Design the lid of a hand-tool case, 50,000 a year, which must stay shut in a 1 m fall yet open with one finger at each of two catches, at 20 N or less. Measured from the rim plane, the base offers an outline of 222 x 101 mm with 12 mm corners, and a lip 2.5 mm high and 3.6 mm wide that starts 4.2 mm inside the edge. At 60.5 mm either side of the middle, its front wall has a recess 36 mm wide and 6 mm deep, holding a lug 20 mm wide. Under each lug hangs a tooth 12 mm wide, its lower edge 11.8 mm below the rim and its back 3.25 mm behind the front face, with a notch behind it. The tool inside stands 9.45 mm above the rim. A hinge strip 192 mm wide joins the rear wall 2.5 mm above the rim. Service runs from -10 to 50 °C.

HDPE stays tough at -10 °C and bends repeatedly, so the catches can be part of the lid. It is blow moulded with a double wall, in one shot with the base.

The well is 10 mm deep and leaves 0.55 mm over the tool, which keeps it in its bed. Twelve pockets of 27 x 13.5 mm reach down to the outer skin and are pressed onto it, so the broad panel is stiffened without ribs. They are 12 mm deep, less than their width, so the parison can follow. A step 3 mm deep takes the base's lip with 0.5 mm of play.

Each catch is a flap 30 mm wide on a root 0.6 mm thick and 7 mm long. Shut, the root curls through 102° at a radius of 3.9 mm, a strain of 0.6 / (2 x 3.9) = 8 %. The same root gives as a 10 mm bead snaps behind the tooth. A window under the bead lets a blade mould it. The opening force, an estimated 12 N, needs testing.

CAD program (CadQuery, mm):

```python
"""Lid, open side up: z = 0 is its outer face, the rim plane is at z = 24, and the front, with the catches, is at +y.

The catches are drawn at 55 degrees, between flat, as moulded, and 102 degrees, shut.
"""

import math
import cadquery as cq

CASE_L, CASE_W, CASE_R, LID_H = 222, 101, 12, 24
SKIN, TACK, BLOW_HOLE = 1.2, 2, 2  # under the pockets the two skins are pressed together to TACK
BAND_H, BAND_STEP, HEEL_R, FLOOR_R, BLEND = 4, 0.8, 4, 2, 1
WALL_DRAFT, POCKET_DRAFT = 3, 7
RIM_W, LIP_W, LIP_H, LIP_PLAY = 4.2, 3.6, 2.5, 0.5
LID_NEEDLE = (-54, -31)
NEEDLE_D = 1.4
NEEDLE_DEPTH = 0.4
LID_WELL, POCKET_L, POCKET_W, POCKET_R = 10, 27, 13.5, 4
POCKET_GRID = (57.5, 32.5, 4, 3)
LATCH_X = 60.5
FLAP_W = 30
FLAP_L = 14.5
FLAP_T = 2
FLAP_RIDGE = (11.3, 6)
ROOT_L = 7
ROOT_T = 0.6
FLAP_POSE = 55
CHEEK, CATCH, BEAD_W, BEAD, BEAD_R = 3, 8.6, 10, (7.1, 7), 0.7
HINGE_DROP = 2.5
FLAP_ROOTS = [(x, CASE_W / 2, LID_H - ROOT_T / 2) for x in (-LATCH_X, LATCH_X)]


def plug(x, y, length, width, corner, z0, z1, edge, grow=0, taper=POCKET_DRAFT):
    """A block with round corners that narrows from z0 to a rounded end at z1, grown all round by grow."""
    outline = cq.Sketch().rect(length + 2 * grow, width + 2 * grow).vertices().fillet(corner + grow)
    block = cq.Workplane("XY").placeSketch(outline).extrude(abs(z1 - z0) + grow, taper=taper)
    if edge + grow > 0:
        block = block.faces(">Z").edges().fillet(edge + grow)
    if z1 < z0:
        block = block.rotate((0, 0, 0), (1, 0, 0), 180)
    return block.translate((x, y, z0))


def inset(by, z0, z1, edge, grow, taper):
    """A plug that follows the case's outline, set in by so much."""
    return plug(0, 0, CASE_L - 2 * by, CASE_W - 2 * by, CASE_R - by, z0, z1, edge, grow, taper)


def tub(height, skin):
    """The outside of a case half, less skin: a band at the rim over drafted walls."""
    walls = inset(BAND_STEP, height - BAND_H / 2, 0, HEEL_R, -skin, WALL_DRAFT)
    return walls.union(inset(skin, height - skin, height - BAND_H + skin / 2, 0, 0, 0))


def openings(half, z):
    """The edges of the openings in the flat faces at one height."""
    return [e for f in half.faces("|Z").vals() if abs(f.Center().z - z) < 1e-4 for w in f.innerWires() for e in w.Edges()]


def foot(skin):
    """The radius at a pocket's floor; on the air's side the two skins meet in a corner."""
    return -skin if skin else FLOOR_R


def lid_form(skin=0):
    """The lid as a solid, open side up; with skin, the air space in it."""
    step, floor = LID_H - LIP_H - LIP_PLAY, LID_H - LID_WELL
    pocket = plug(0, 0, POCKET_L, POCKET_W, POCKET_R + skin / 2, floor, TACK, foot(skin), skin, 9 + skin / 2)
    lid = (
        tub(LID_H, skin)
        .cut(inset(RIM_W - LIP_PLAY, LID_H, step, 0, skin, POCKET_DRAFT))
        .cut(inset(RIM_W + LIP_W, step, floor, 0, skin, POCKET_DRAFT))
        .cut(cq.Workplane("XY").rarray(*POCKET_GRID).eachpoint(lambda loc: pocket.val().moved(loc)))
    )
    if not skin:
        lid = lid.newObject(openings(lid, step) + openings(lid, floor)).fillet(BLEND)
        needle = cq.Workplane("XY", origin=(*LID_NEEDLE, floor)).circle(NEEDLE_D / 2).extrude(NEEDLE_DEPTH, both=True)
        lid = lid.cut(needle)
    return lid


def fold(length, angle, part=1, rise=0):
    """Where a web that starts along y and curls evenly toward z has got to after part of its length, rise off its middle."""
    radius = length / math.radians(angle)
    turn = math.radians(angle) * part
    return (radius - rise) * math.sin(turn), radius - (radius - rise) * math.cos(turn)


def web(width, length, thickness, angle):
    """A living hinge, curled by angle."""
    half = thickness / 2
    return (
        cq.Workplane("YZ")
        .moveTo(*fold(length, angle, 0, -half))
        .threePointArc(fold(length, angle, 0.5, -half), fold(length, angle, 1, -half))
        .lineTo(*fold(length, angle, 1, half))
        .threePointArc(fold(length, angle, 0.5, half), fold(length, angle, 0, half))
        .close()
        .extrude(width / 2, both=True)
    )


def flap_window():
    """The way through a flap for the blade that moulds its bead's underside."""
    return plug(0, CATCH - 1, BEAD_W + 1, 3.2, 0.5, -FLAP_T, BEAD[1], 0, taper=2)


def flap():
    """A latch, lying along y as moulded: a wedge with a pocket for the lug, and a bead that snaps behind the lug's tooth."""
    (reach, rise), (bead_y, bead_z), half = FLAP_RIDGE, BEAD, ROOT_T / 2
    wedge = (
        cq.Workplane("YZ")
        .polyline([(0, -half), (2, -FLAP_T / 2), (FLAP_L, -FLAP_T / 2), (FLAP_L, FLAP_T / 2), (reach + 0.8, 1.6), (reach, rise + 0.8), (0, half)])
        .close()
        .extrude(FLAP_W / 2, both=True)
        .edges(cq.selectors.BoxSelector((-1, CATCH, -FLAP_T), (1, FLAP_L + 1, 2 * rise)))
        .fillet(0.7)
    )
    pocket = (
        cq.Workplane("YZ")
        .polyline([(0, half), (CATCH, half), (CATCH + 0.3, rise), (0, rise)])
        .close()
        .extrude(FLAP_W / 2 - CHEEK, both=True)
    )
    bead = (
        cq.Workplane("YZ")
        .moveTo(bead_y, bead_z - BEAD_R)
        .threePointArc((bead_y - BEAD_R, bead_z), (bead_y, bead_z + BEAD_R))
        .lineTo(reach - 1.3, bead_z + 0.3)
        .lineTo(reach + 0.1, rise - 0.7)
        .lineTo(CATCH + 0.3, rise - 0.7)
        .close()
        .extrude(BEAD_W / 2, both=True)
    )
    return wedge.cut(pocket).cut(flap_window()).union(bead)


def lid_with_flaps(angle):
    """The lid as a solid, with its two latches on their roots."""
    lid = lid_form()
    hinge = web(FLAP_W, ROOT_L, ROOT_T, angle)
    latch = flap().rotate((0, 0, 0), (1, 0, 0), angle).translate((0, *fold(ROOT_L, angle)))
    for root in FLAP_ROOTS:
        lid = lid.union(hinge.translate(root)).union(latch.translate(root))
    return lid


form = lid_with_flaps(FLAP_POSE)
air = lid_form(SKIN)
blow_hole = (
    cq.Workplane("YZ", origin=(CASE_L / 2, 0, LID_H - HINGE_DROP))
    .circle(BLOW_HOLE / 2)
    .extrude(1.5 * SKIN, both=True)
)

result = form.cut(air).cut(blow_hole)
```
